The electronics compartment of a driverless carrier gets hot from the sun and from its own equipment. This removable panel closes an opening in its rear wall, gives access and carries the vents. Dimensions are from the opening's centre.

- The opening is 750 mm wide and 1,450 mm high.
- M8 threads in the wall: ±393 mm across, at heights 0 and ±725 mm.
- A flat rubber gasket lies between panel and wall.
- Two bought rain louvres of 500 × 250 mm, 1.2 kg each, are screwed on from inside by M6 at ±235 × ±110 mm about their own centres. Air should enter low and leave high without a fan.
- One person must be able to take it off.
- Rain, spray and road salt.
- 100 a year.

Warm air needs height to draw, so the louvres go near the two ends of the opening: 555 mm below and above the centre. Behind each is a cut-out of 440 × 200 mm, which leaves the louvre a rim of 30 mm at the sides and 25 mm above and below.

The panel is a 2 mm aluminium sheet, cut by laser, folded at its edges and painted. It measures 822 × 1,522 mm, and 25 mm over its folds. It weighs about 6.3 kg, or 8.7 kg with its louvres, so one person can handle it.

It laps the opening by 36 mm all round, and the eighteen 9 mm screw holes lie in the middle of that lap, on the gasket. Six of them meet the wall's given threads. Those alone would leave 725 mm between screws at the sides, and none along the top and bottom between the corners. A flat 2 mm sheet cannot keep the gasket pressed over such lengths. Beside a cut-out, its strip of 190 mm bows 1 mm between screws under 0.006 N per mm of edge, which is less than 0.0002 N/mm² on the gasket; even soft sponge rubber asks for about 0.05. Such a panel would let spray in.

All four edges are therefore folded outward to a height of 25 mm, and there are twelve more screws: at ±242 and ±483 mm up both sides, and at ±131 mm across in the middle of the top and bottom laps. No gap is over 263 mm, and the edge bows about 0.1 mm under that sponge's pressure. The folds add about 0.5 kg. They end 9 mm short of each corner, where a rounded notch keeps the sheet from tearing as it is bent.

The wall's designer is asked for M8 threads at those twelve places, and for a lip 25 mm deep round the opening, on the inside. The wall is flat 3 mm sheet, and without a lip it would itself bow about 1 mm between the screws. The gasket's designer is asked for twelve more holes, and for such sponge: solid rubber asks for many times that pressure, and would bow the edge as many times further. A spray test still has to settle whether it is tight.

The model, in CadQuery:

```python
"""Rear hatch. Air rises inside from the lower louvre to the upper one, and takes the heat of the sun and the electronics.

x is measured from the vehicle's middle and z up from the road, so the opening's centre lies at x = 485, z = 2025.
The folds point aft, to +y. The right-hand opening takes the same panel, moved 970 across and not turned round.
"""

import cadquery as cq

HATCH, HATCH_LAP, HATCH_T = ((110, 860), (1300, 2750)), 36, 2  # the opening in the rear wall: x, z
HATCH_FOLD, FOLD_NOTCH = (25, 3), (9, 3)  # the folded edges: height with the sheet, inner radius; the notch at each corner: size, radius
LOUVRE, LOUVRE_Z, LOUVRE_SCREWS = (500, 250, 40), (1470, 2580), [(x, y) for x in (-235, 235) for y in (-110, 110)]

CLEARANCE = {6: 6.6, 8: 9, 10: 11, 12: 13.5, 16: 17.5, 20: 22, 24: 26}

HATCH_EDGES = [(low - HATCH_LAP, high + HATCH_LAP) for low, high in HATCH]
HATCH_SCREWS = [(x, z) for x in (HATCH[0][0] - HATCH_LAP / 2, HATCH[0][1] + HATCH_LAP / 2) for z in (HATCH[1][0], sum(HATCH[1]) / 2, HATCH[1][1])]
LAP_X, LAP_Z = ((low - HATCH_LAP / 2, high + HATCH_LAP / 2) for low, high in HATCH)  # the middles of the laps
ADDED_SCREWS = [(x, sum(HATCH[1]) / 2 + z) for x in LAP_X for z in (-483, -242, 242, 483)] + [(sum(HATCH[0]) / 2 + x, z) for x in (-131, 131) for z in LAP_Z]  # they keep the gasket pressed


def tray(inset):
    """A block as deep as the folds, set in by inset from the panel's outer faces, and rounded as the bends are."""
    height, bend = HATCH_FOLD
    width, length = (high - low - 2 * inset for low, high in HATCH_EDGES)
    return (
        cq.Workplane("XZ", origin=(sum(HATCH[0]) / 2, height - HATCH_T / 2, sum(HATCH[1]) / 2))
        .rect(width, length)
        .extrude(height - inset)
        .faces("<Y")
        .edges()
        .fillet(bend + HATCH_T - inset)
    )


def cutter(places):
    """An upright workplane behind the folds, with the places (x, z) to cut at."""
    return cq.Workplane("XZ", origin=(0, HATCH_FOLD[0], 0)).pushPoints(places)


DEPTH = 2 * HATCH_FOLD[0]

vents = (
    cutter([(sum(HATCH[0]) / 2, z) for z in LOUVRE_Z])
    .rect(LOUVRE[0] - 60, LOUVRE[1] - 50)
    .extrude(DEPTH)
    .edges("|Y")
    .fillet(10)
)
vent_screws = (
    cutter([(sum(HATCH[0]) / 2 + x, z + y) for z in LOUVRE_Z for x, y in LOUVRE_SCREWS])
    .circle(CLEARANCE[6] / 2)
    .extrude(DEPTH)
)

notches = (
    cutter([(x, z) for x in HATCH_EDGES[0] for z in HATCH_EDGES[1]])
    .rect(2 * FOLD_NOTCH[0], 2 * FOLD_NOTCH[0])
    .extrude(DEPTH)
    .edges("|Y")
    .fillet(FOLD_NOTCH[1])
)

screws = cutter(HATCH_SCREWS + ADDED_SCREWS).circle(CLEARANCE[8] / 2).extrude(DEPTH)

hatch = tray(0).cut(tray(HATCH_T)).cut(vents).cut(vent_screws).cut(notches).cut(screws)

result = hatch
```
